Design the lower shell of a drone's rotor arm. It carries the motor and its speed controller, which needs moving air. Zero is the motor's axis at floor level, with x outward along the arm and z up; all in mm.

The motor's base, 25 across, stands at z 132 on four M3 screws on a 19 circle, at 45° to the arm. It pulls up with 8 N. Its shaft turns below the base too, down to z 130.2, with a clip 6 across, and must stay clear. The controller board is 88 long, 29 wide inboard and 21 outboard. It is centred at x −84 with its underside at z 133, and has 2.4 holes at x −124 and −44.

The upper shell meets this one at z 140.5: half width 25 inboard of x −148, 12 at x −8, and a 35 round pod. Its 4.6 bosses reach 1 lower at (−28, 0) and (−140, ±13), for screws from below.

The body carries the root at z 120, with an M3 screw from below at x −180.5. The root's end face is 62° to the arm, slants outboard toward +y and crosses its axis at x −186.3. Yearly need: 40,000.

Motor, board and body screw all pull on this shell, so it is moulded in PA6-GF30, with 1.5 mm walls and three cross ribs.

Four posts rise from the pod's floor to the motor's seat. The M3 screws enter from below and bear on 2 mm of plastic, about 2 N of lift each. Two slimmer posts hold the board at z 133, clear of the floor, so air passes beneath it.

Each flank has a grille about 70 mm long with seven openings. Its six bars are 1.8 mm wide and set back 0.5 mm. A closed, pointed scoop leads into it; the wall is thickened behind, so 1.1 mm remains under the recess.

Tubes of 6.8 mm take the upper shell's screws, their heads sunk from below. Shallow recesses at their tops receive that shell's bosses and align the seam. The root has an M3 heat-set insert, because an arm is a spare part and may be changed more than once.

The part in FreeCAD (millimetres):

```python
"""CCW arm bottom."""

import math
import FreeCAD as App
import Part
from FreeCAD import Vector

WALL = 1.5
DRAFT = 1
FINE_DRAFT = 0.6
M3_CLEAR = 3.4
M3_HEAD_ROOM = 6.4
INSERT_SEAT = 3.9
INSERT_HOLE = 5.5
INSERT_BOSS = 8
PILOT, TAPPING_CLEAR, TAPPING_HEAD_ROOM, TAPPING_BOSS, TAPPING_TUBE = 1.7, 2.4, 4.6, 4.6, 6.8  # 2.2 mm thread-forming screws
SIDES = (1, -1)


def tan(degrees):
    return math.tan(math.radians(degrees))


def polar(radius, degrees):
    return radius * math.cos(math.radians(degrees)), radius * math.sin(math.radians(degrees))


DIAGONAL, DIAGONAL_ANGLE, SWEEP = 500, 40, 28
MOTOR_X, MOTOR_Y = polar(DIAGONAL / 2, DIAGONAL_ANGLE)
TAB_T = 1.2
ARM_BOTTOM, ARM_FLAT = 120, 0.22
ARM_SPLIT = 140.5  # arm and pod are two shells that meet along the arm's crease
ARM_ROWS = [(-204, 25, ARM_BOTTOM), (-148, 25, ARM_BOTTOM), (-8, 12, 129)]
ARM_ROOT_X = 27
ARM_BOLT = -180.5
ARM_SCREWS, ARM_SPIGOT, ARM_RIBS = [(-28, 0), (-140, 13), (-140, -13)], 1, (-59, -81, -132)
POD_D = 35
POD_BOTTOM = 128
POD_EDGE = 4.5
POD_BLEND = 6
GRILLE_ENDS, GRILLE_RADII, GRILLE_Z, GRILLE_RECESS, BAR_FIRST, BAR_PITCH, BAR_W, BARS = (-95, -25.5), (3.9, 2.4), 135, 0.5, -91, 11, 1.8, 6
SCOOP_L, SCOOP_DEPTH, SCOOP_BACKING = 10, 1.3, 0.9  # each grille begins with a closed, pointed scoop; the wall is thicker behind it
ESC_X = -84
ESC_Z = 133
ESC_HOLES = (-40, 40)
ARM_SCREW_SEAT = ARM_SPLIT - ARM_SPIGOT - WALL
MOTOR_SEAT, MOTOR_SCREW_SEAT, MOTOR_HOLES = 132, 130, [polar(19 / 2, 45 + 90 * k) for k in range(4)]  # the usual 19 x 19 M3 motor face
ARM_PLACE = App.Placement(Vector(MOTOR_X, MOTOR_Y, 0), App.Rotation(Vector(0, 0, 1), SWEEP))


def post(at, root, tip, d, draft=0.0):
    """A boss, pin or hole: d across at its tip, wider by its draft toward its root."""
    length = abs(tip - root)
    base, way = Vector(at[0], at[1], root), Vector(0, 0, tip - root)
    if draft:
        return Part.makeCone(d / 2 + length * tan(draft), d / 2, length, base, way)
    return Part.makeCylinder(d / 2, length, base, way)


def rib(xs, ys, root, tip, draft=FINE_DRAFT):
    """A rib or pad with these limits at its tip, wider by its draft toward its root."""
    (x0, x1), (y0, y1) = sorted(xs), sorted(ys)
    if not draft:
        return Part.makeBox(x1 - x0, y1 - y0, abs(tip - root), Vector(x0, y0, min(root, tip)))
    rings = []
    for z, m in ((root, abs(tip - root) * tan(draft)), (tip, 0)):
        corners = [(x0 - m, y0 - m), (x1 + m, y0 - m), (x1 + m, y1 + m), (x0 - m, y1 + m), (x0 - m, y0 - m)]
        rings.append(Part.makePolygon([Vector(x, y, z) for x, y in corners]))
    return Part.makeLoft(rings, True, True)


def span(size, centre=0):
    return centre - size / 2, centre + size / 2


def bezier(points):
    curve = Part.BezierCurve()
    curve.setPoles(points)
    return curve.toShape()


def arm_section(x, half, bottom, inset):
    """The arm's outline below its crease."""
    w, h, flat = half - inset, ARM_SPLIT - bottom - inset, ARM_FLAT * half
    lean, fullness = 0.04, 0.68
    flank = [(w, 0), (w - lean * h, 0.6 * h), (fullness * w, h), (flat, h)]
    left, right = ([Vector(x, s * y, ARM_SPLIT - z) for y, z in flank[::s]] for s in SIDES)
    return Part.Wire([
        bezier(left),
        Part.LineSegment(left[-1], right[0]).toShape(),
        bezier(right),
        Part.LineSegment(right[-1], left[0]).toShape(),
    ])


def arm_body(inset):
    """The lower half of the tapered arm and its pod."""
    height = ARM_SPLIT - POD_BOTTOM - inset
    radius = POD_D / 2 - inset
    pod = Part.makeCone(radius - height * tan(DRAFT), radius, height, Vector(0, 0, POD_BOTTOM + inset))
    pod = pod.makeFillet(POD_EDGE - inset, [min(pod.Edges, key=lambda e: e.CenterOfMass.z)])
    arm = Part.makeLoft([arm_section(x, half, bottom, inset) for x, half, bottom in ARM_ROWS], True, True)
    body = pod.fuse(arm).removeSplitter()
    if not inset:
        end = ARM_ROWS[-1][0]
        neck = [
            e for e in body.Edges
            if all(-POD_D / 2 < v.X < end for v in e.Vertexes)
            and e.CenterOfMass.x < end
            and e.CenterOfMass.z < ARM_SPLIT - 0.1
        ]
        body = body.makeFillet(POD_BLEND, neck)
    return body


def in_arm(solid):
    """A solid of the aircraft's frame, as the rear left arm sees it."""
    return solid.transformed(ARM_PLACE.inverse().toMatrix())


def arm_root_cut():
    return in_arm(rib((-60, ARM_ROOT_X), span(300, 80), 100, 170, 0))


def grille_prism(side):
    """The outline of a side grille, drawn out to that side."""
    (x0, x1), (r0, r1) = GRILLE_ENDS, GRILLE_RADII
    y = side * 6
    root = [Vector(x0, y, GRILLE_Z + r0), Vector(x0 - 2 * SCOOP_L, y, GRILLE_Z), Vector(x0, y, GRILLE_Z - r0)]
    tip = [Vector(x1, y, GRILLE_Z - r1), Vector(x1 + r1, y, GRILLE_Z), Vector(x1, y, GRILLE_Z + r1)]
    outline = Part.Wire([
        bezier(root),
        Part.LineSegment(root[-1], tip[0]).toShape(),
        Part.Arc(*tip).toShape(),
        Part.LineSegment(tip[-1], root[0]).toShape(),
    ])
    return Part.Face(outline).extrude(Vector(0, side * 60, 0))


def grille_cut(side):
    """The scoop's floor and the bars stay, recessed."""
    closed_parts = [((GRILLE_ENDS[0] - 2 * SCOOP_L, GRILLE_ENDS[0] + 0.5), SCOOP_DEPTH), *[(span(BAR_W, BAR_FIRST + k * BAR_PITCH), GRILLE_RECESS) for k in range(BARS)]]
    prism = grille_prism(side)
    for xs, recess in closed_parts:
        prism = prism.cut(rib(xs, span(100), 120, 145, 0).common(arm_body(recess)))
    return prism


def scoop_backings():
    xs = (GRILLE_ENDS[0] - SCOOP_L - 1, GRILLE_ENDS[0] + 0.2)
    outer, inner = arm_body(WALL / 2), arm_body(WALL + SCOOP_BACKING)
    return [rib(xs, (s * 12, s * 30), ARM_BOTTOM, ARM_SPLIT - 0.4).common(outer).cut(inner) for s in SIDES]


def arm_ribs():
    height = 3.5
    body = arm_body(WALL / 2)
    (x0, _, bottom0), (x1, _, bottom1) = ARM_ROWS[1:]
    ribs = []
    for x in ARM_RIBS:
        skin = bottom0 + (bottom1 - bottom0) * (x - x0) / (x1 - x0)
        ribs.append(rib(span(TAB_T, x), span(60), skin, skin + height).common(body))
    return ribs


def make_arm_bottom():
    esc_holes = [(ESC_X + x, 0) for x in ESC_HOLES]
    within = arm_body(WALL / 2)
    arm = arm_body(0).cut(arm_body(WALL))
    arm = arm.multiFuse([*arm_ribs(), *scoop_backings()]).removeSplitter()
    bosses = [post(at, ARM_BOTTOM, ARM_SPLIT, TAPPING_TUBE, FINE_DRAFT).common(within) for at in ARM_SCREWS]
    bosses += [post(at, ARM_BOTTOM, ESC_Z, TAPPING_BOSS, DRAFT).common(within) for at in esc_holes]
    bosses += [post(at, POD_BOTTOM + WALL / 2, MOTOR_SEAT, 8.4, DRAFT) for at in MOTOR_HOLES]
    bosses.append(post((ARM_BOLT, 0), ARM_BOTTOM + WALL / 2, ARM_BOTTOM + INSERT_HOLE + WALL, INSERT_BOSS - 0.5, DRAFT))
    arm = arm.multiFuse(bosses).removeSplitter()
    cuts = []
    for at in ARM_SCREWS:
        cuts += [
            post(at, ARM_BOTTOM - 1, ARM_SCREW_SEAT, TAPPING_HEAD_ROOM, FINE_DRAFT),
            post(at, ARM_SCREW_SEAT - 1, ARM_SPLIT, TAPPING_CLEAR),
            post(at, ARM_SPLIT - ARM_SPIGOT, ARM_SPLIT + 1, TAPPING_BOSS + 0.2),
        ]
    for at in MOTOR_HOLES:
        cuts += [post(at, POD_BOTTOM - 1, MOTOR_SCREW_SEAT, M3_HEAD_ROOM - 0.4), post(at, POD_BOTTOM, MOTOR_SEAT, M3_CLEAR)]
    cuts += [post(at, ESC_Z, ESC_Z - 5.4, PILOT, FINE_DRAFT) for at in esc_holes]
    cuts += [post((ARM_BOLT, 0), ARM_BOTTOM, ARM_BOTTOM + INSERT_HOLE, INSERT_SEAT, FINE_DRAFT), arm_root_cut()]
    cuts += [grille_cut(side) for side in SIDES]
    for tool in cuts:
        arm = arm.cut(tool)
    return arm.removeSplitter()


result = make_arm_bottom()
Part.show(result)
```
